The right half of a serving robot's upper body needs an outer skin. It hides an upright, frames a see-through rear shield and carries no shelf load.

Heights are from the floor, radii from the robot's vertical axis, bearings from the front toward the right.
- Upright: flat face 224.5 from the axis, square to bearing 109°, M4 threads at heights 427, 564, 701 and 838. The same screws hold the shield.
- Shield: 3 thick, outer radius 232, its top edge near 955 and its bottom near 370 at the rear.
- Upper tab: M4 threads at 926 and 974, bearing 113°, face at radius 232.
- Lid below: a seat at 284, radius 208, bearing 170°, for a 3.5 mm screw.
- The roof's rim needs support from below at radius 227: height 1007 at 128°, 1023 at 142°, 1028 at 156°, 1029 at 170°. A hand may press on it with 100 N.
- The left half meets it on the middle plane.
- Wiped daily; 3,000 a year.

A large curved skin with seats at several depths suits one moulding. I use white ABS, 3 mm thick, drawn off sideways along bearing 109°, so that the upright's screws lie in line with the pull.

The shield's opening has a sunk ledge 15 mm wide behind the pane. Pads behind the ledge reach in to the upright at 224.5 mm radius. Each screw then clamps shield, shell and upright in one stack, and the pane lies in a recess rather than on the surface.

Four thin ribs stand under the roof's rim and carry a hand's 100 N into the shell. Their tips slope, so they lift the rim as the shell is pushed on from the side. A drafted lug runs in to the seat on the lid. Its hole stands across the pull, and the upper tab's two holes stand 4° off it, so these three are drilled after moulding. The free edges roll inward by 6 mm, which stiffens them and hides the wall's thickness.

The part in FreeCAD (millimetres):

```python
"""Side shell right."""

import math
import FreeCAD as App
import Part
from FreeCAD import Vector

WALL = 3  # moulded covers
SEAM = 0.4  # gap between two covers
FAR = 300  # beyond the robot's plan
CLEAR = {3: 3.4, 4: 4.5, 5: 5.5, 6: 6.6, 8: 9}  # clearance holes, ISO 273 medium
TAB_W = 16
TAB_DRAFT = 0.55
GUSSET_T = 1.4
TOP_Z = 284
BODY_RADII = [(242, 215), (247, 355), (245, 485), (240.3, 750), (234.5, 1080)]  # (radius, height)
BODY_SIDE = [(-280, 1033), (-192, 1036, 150), (-54, 976, 150), (7, 905, 100), (64, 345, 200), (45, 254, 22), (-280, 254)]
BODY_EDGE_R, BODY_ROLL = 10, 6  # the shell's edge rolls inward
WINDOW = [(-280, 960), (-205, 953, 150), (-103, 908, 50), (-67, 850, 50), (-67, 414, 20), (-205, 372, 200), (-280, 369)]
SHIELD_R = 232
SHIELD_T = 3
SHIELD_LAP = 15
SHELL_PULL = 109  # also the bearing of the shield's screws
SHIELD_SCREW_ZS = [427 + 137 * k for k in range(4)]
BROW_BEARING = 113
APRON_TAB, APRON_TAB_R = 170, 208
CROWN_RIM = 6
CROWN_RESTS, CROWN_REST_R = (128, 142, 156, 170), 227  # ribs in the side shells carry the crown's rim
CROWN_REST_TIP, CROWN_REST_ROOT, CROWN_REST_H, CROWN_REST_LEAD = 10, 24, 40, 2
UPRIGHT_TOP = 910
WING_R = 224.5
CROSSBAR_T = 4
COVER_TAB_HOLES = (12, 60)
UP = Vector(0, 0, 1)
PLAN_VIEW = App.Placement()
SIDE_VIEW = App.Placement(Vector(), App.Rotation(Vector(1, 0, 0), 90))  # u = x, v = z; it faces -y


def sin(angle):
    return math.sin(math.radians(angle))


def cos(angle):
    return math.cos(math.radians(angle))


def tan(angle):
    return math.tan(math.radians(angle))


def polar(r, bearing, z=0):
    return Vector(r * cos(bearing), r * sin(bearing), z)


def facing(bearing, r, z):
    """A point and the way outward along its bearing."""
    return polar(r, bearing, z), polar(1, bearing)


def outline(points, grow=0):
    """A convex profile in XY. A point's third number is the radius of its corner."""
    corners = []
    for before, at, after in zip(points[-1:] + points[:-1], points, points[1:] + points[:1]):
        corner = Vector(at[0], at[1], 0)
        back = (Vector(before[0], before[1], 0) - corner).normalize()
        ahead = (Vector(after[0], after[1], 0) - corner).normalize()
        inward = (back + ahead).normalize()
        half_turn = 90 - math.degrees(back.getAngle(ahead)) / 2
        corner = corner - inward * (grow / cos(half_turn))
        if len(at) == 3:
            r = at[2] + grow
            reach = r * tan(half_turn)
            corners.append([corner + back * reach, corner + inward * (r / cos(half_turn) - r), corner + ahead * reach])
        else:
            corners.append([corner])
    edges = []
    for corner, following in zip(corners, corners[1:] + corners[:1]):
        if len(corner) == 3:
            edges.append(Part.Arc(*corner).toShape())
        edges.append(Part.makeLine(corner[-1], following[0]))
    return Part.Face(Part.Wire(edges))


def prism(view, points, grow=0):
    face = outline(points, grow)
    face.translate(Vector(0, 0, -FAR))
    return face.extrude(Vector(0, 0, 2 * FAR)).transformed(view.toMatrix())


def pegs(places, d, length):
    """Pins or holes that run back from each place."""
    return [Part.makeCylinder(d / 2, length, at, way * -1) for at, way in places]


def pads(places, d, length, draft):
    """Bosses that run outward from each upright place, and widen by the draft."""
    pad = Part.makeCone(d / 2, d / 2 + length * tan(draft), length)
    return [pad.transformed(App.Placement(at, App.Rotation(UP.cross(way), UP, way, "ZXY")).toMatrix()) for at, way in places]


def add_pad(shape, pad, place):
    """Joins a round pad to a curved wall, with the pad's seam turned to where the two meet cleanly."""
    at, way = place
    for turn in range(0, 360, 30):
        joined = shape.fuse(pad.rotated(at, way, turn))
        if joined.isValid() and len(joined.Faces) == len(shape.Faces) + 2:
            break
    return joined


def holes(places, size, wall=WALL):
    """Clearance holes through a curved or drafted wall, for the screws at these places."""
    return pegs([(at + way, way) for at, way in places], CLEAR[size], wall + 2)


def body_flank(inset=0):
    curve = Part.BSplineCurve()
    curve.interpolate([Vector(r - inset, 0, z) for r, z in BODY_RADII])
    return curve.toShape()


def body_radius(z):
    return min(body_flank().discretize(401), key=lambda p: abs(p.z - z)).x


BROW_R = round(body_radius(UPRIGHT_TOP + CROSSBAR_T + COVER_TAB_HOLES[1]) - WALL - 1, 1)
BROW_SCREWS = [facing(BROW_BEARING, body_radius(UPRIGHT_TOP + CROSSBAR_T + h - 3), UPRIGHT_TOP + CROSSBAR_T + h) for h in COVER_TAB_HOLES]
APRON_SCREW = (polar(APRON_TAB_R, APRON_TAB, TOP_Z + WALL), UP)
SHIELD_SCREWS = [facing(SHELL_PULL, SHIELD_R, z) for z in SHIELD_SCREW_ZS]


def lug(at, pull, seat=15):
    """A drafted lug under a screw's head. It runs out to the wall along the mould's pull, and bears on its plate as far as seat."""
    side = [*[(u, u * tan(TAB_DRAFT)) for u in (-8, 91)], *[(u, (seat - u) * tan(TAB_DRAFT) - WALL) for u in (91, -8)]]
    plan = [(-7, 1 - TAB_W / 2, 4), (90, -6 - TAB_W / 2), (90, TAB_W / 2 + 6), (-7, TAB_W / 2 - 1, 4)]
    shape = prism(SIDE_VIEW, side).common(prism(PLAN_VIEW, plan))
    return shape.transformed(App.Placement(at, App.Rotation(UP, pull)).toMatrix())


def barrel(inset=0):
    flank = body_flank(inset)
    (r0, z0), (r1, z1) = BODY_RADII[0], BODY_RADII[-1]
    rest = Part.makePolygon([Vector(r1 - inset, 0, z1), Vector(0, 0, z1), Vector(0, 0, z0), Vector(r0 - inset, 0, z0)])
    return Part.Face(Part.Wire([flank, *rest.Edges])).revolve(Vector(), UP, 360)


def side_zone(inset=0):
    return prism(SIDE_VIEW, BODY_SIDE, grow=-inset)


def body_form(inset=0):
    form = barrel(inset).common(side_zone(inset)).Solids[0]
    edges = [e for f in form.Faces if isinstance(f.Surface, Part.SurfaceOfRevolution) for e in f.Edges]
    return form.makeFillet(BODY_EDGE_R - inset, edges)


def window_zone(grow=0):
    return prism(SIDE_VIEW, WINDOW, grow=grow)


def rebate(grow=0):
    return window_zone(grow).cut(Part.makeCylinder(SHIELD_R - SHIELD_T - grow, 1200))


def crown_rest(bearing):
    """A drafted rib under the crown's rim, which runs out to the wall along the mould's pull. Its sloping tip lifts the rim as the shell goes on."""
    zone = side_zone(CROWN_RIM)
    upright = Part.makeLine(polar(CROWN_REST_R, bearing), polar(CROWN_REST_R, bearing, 1200))
    seat = polar(CROWN_REST_R, bearing, max(v.Z for v in upright.common(zone).Vertexes))
    tip, root = -CROWN_REST_TIP, CROWN_REST_ROOT
    side = [(tip, -CROWN_REST_LEAD), *[(u, u * tan(TAB_DRAFT)) for u in (tip / 2, root)], (root, -CROWN_REST_H), (tip, -3 * CROWN_REST_LEAD)]
    blade = [(u, s * (GUSSET_T / 2 + (u - tip) * tan(TAB_DRAFT))) for u, s in ((tip, -1), (root, -1), (root, 1), (tip, 1))]
    rib = prism(SIDE_VIEW, side).common(prism(PLAN_VIEW, blade))
    rib = rib.transformed(App.Placement(seat, App.Rotation(UP, SHELL_PULL)).toMatrix())
    return rib.common(zone)


def side_shell_moulding():
    shell = body_form().cut(barrel(BODY_ROLL))
    shell = shell.cut(body_form(WALL))
    shell = shell.fuse(rebate(WALL).common(barrel(WALL / 2)))
    shell = shell.cut(rebate())
    shell = shell.cut(window_zone(-SHIELD_LAP))
    shell = shell.fuse(lug(APRON_SCREW[0], SHELL_PULL, 30).common(barrel(WALL / 2)))
    shell = shell.common(Part.makeBox(2 * FAR, FAR - SEAM / 2, 1200, Vector(-FAR, SEAM / 2, 0)))
    shell = shell.multiFuse(pads([facing(SHELL_PULL, WING_R, z) for z in SHIELD_SCREW_ZS], 9, 2, 10))  # pads on the upright's wing
    brow_places = [facing(BROW_BEARING, BROW_R, at.z) for at, way in BROW_SCREWS]
    for pad, place in zip(pads(brow_places, 12, 2.8, 20), brow_places):
        shell = add_pad(shell, pad, place)
    core = body_form(WALL / 2)
    shell = shell.multiFuse([crown_rest(a).common(core) for a in CROWN_RESTS])
    return shell.removeSplitter()


def make_side_shell_left():
    shell = side_shell_moulding()
    for hole in pegs(SHIELD_SCREWS, CLEAR[4], 10) + holes(BROW_SCREWS + [APRON_SCREW], 4, 2 * WALL):
        shell = shell.cut(hole)
    return shell


left = make_side_shell_left()

result = left.mirror(Vector(), Vector(0, 1, 0))
Part.show(result)
```
